- Closes the middle of a lathe chuck's face and keeps chips from the sliding parts behind it, while 45 mm bar passes through. Depths run from the front face.
- Seat: recess 80 diameter, 6.5 deep, in a body with a 56 bore. Four M5 threads on 68, at 60 degrees either side of the jaw line, 6.5 deep from the recess's floor. They take M5 x 8 button-head screws (ISO 7380), heads 9.5 across and 2.75 high.
- Two opposed jaws close in. Their teeth come to 34.8 mm from the axis; below 6.7 deep their inner ends come to 28.3.
- A plunger with a 56.5 bore slides behind, its front between 28 and 44 deep.
- A nut inside the plunger, with a 52 bore, comes forward to 48 deep.
- It carries no clamping load, but sees coolant, chips and 5,000 rpm. It comes off for chuck setting.
- 600 a year.

With no clamping load, plain C45 is enough. The cover is turned from hollow bar, milled on two sides, drilled and blackened.

- A sleeve guards the plunger's bore over the whole travel. At 47 mm long it still overlaps the plunger by 3 mm at the rear and clears the nut by 1 mm at the front.
- The sleeve is 55.8 mm outside and 52 mm inside, a wall of 1.9 mm. It is thin, so it is held in soft jaws for turning. The 0.35 mm gap to the plunger needs no rubber, though fine coolant can pass.
- The flange is 79.8 mm across and 6.5 mm thick, flush with the face. Two flats 68 mm apart clear the jaws' teeth by 0.8 mm and still cover the jaws' lower inner ends.
- The screw heads sink 3.5 mm into the flange, which leaves 3 mm under them and keeps them below the face.

CAD program (build123d, mm):

```python
"""Cover. Origin: the middle of the front face."""

from math import cos, radians, sin
from build123d import *

THROUGH_D = 52
FREE_PLAY = 0.2
EDGE = 0.5
CLEAR = {5: 5.5, 6: 6.6, 8: 9, 12: 13}
CBORE = {5: 10, 6: 11, 8: 14, 12: 19}
FACE_ANGLES = (60, 120, 240, 300)  # cover screws, from the jaw line
COVER_D, COVER_T, COVER_FLATS = 80, 6.5, 68
COVER_M = 5
COVER_PCD = 68
COVER_SINK = 3.5
SLEEVE_D, COVER_L = 56, 47
DOWN = (Align.CENTER, Align.CENTER, Align.MAX)


def circle_of(pcd, angles):
    return [(pcd / 2 * cos(radians(a)), pcd / 2 * sin(radians(a))) for a in angles]


def end_edges(piece, end):
    """The edges of the front (-1) or rear (0) face."""
    return piece.faces().sort_by(Axis.Z)[end].edges()


def screw_hole(m, sink):
    CounterBoreHole(CLEAR[m] / 2, CBORE[m] / 2, sink)


with BuildPart() as cover:
    Cylinder((COVER_D - FREE_PLAY) / 2, COVER_T, align=DOWN)
    chamfer(end_edges(cover, 0), EDGE)
    Cylinder((SLEEVE_D - FREE_PLAY) / 2, COVER_L, align=DOWN)
    Hole(THROUGH_D / 2)
    chamfer([end_edges(cover, -1).sort_by(SortBy.RADIUS)[0], *end_edges(cover, 0)], EDGE)
    Box(COVER_FLATS, COVER_D, COVER_L, align=DOWN, mode=Mode.INTERSECT)  # clears the master jaws
    with Locations(circle_of(COVER_PCD, FACE_ANGLES)):
        screw_hole(COVER_M, COVER_SINK)

result = cover.part
```
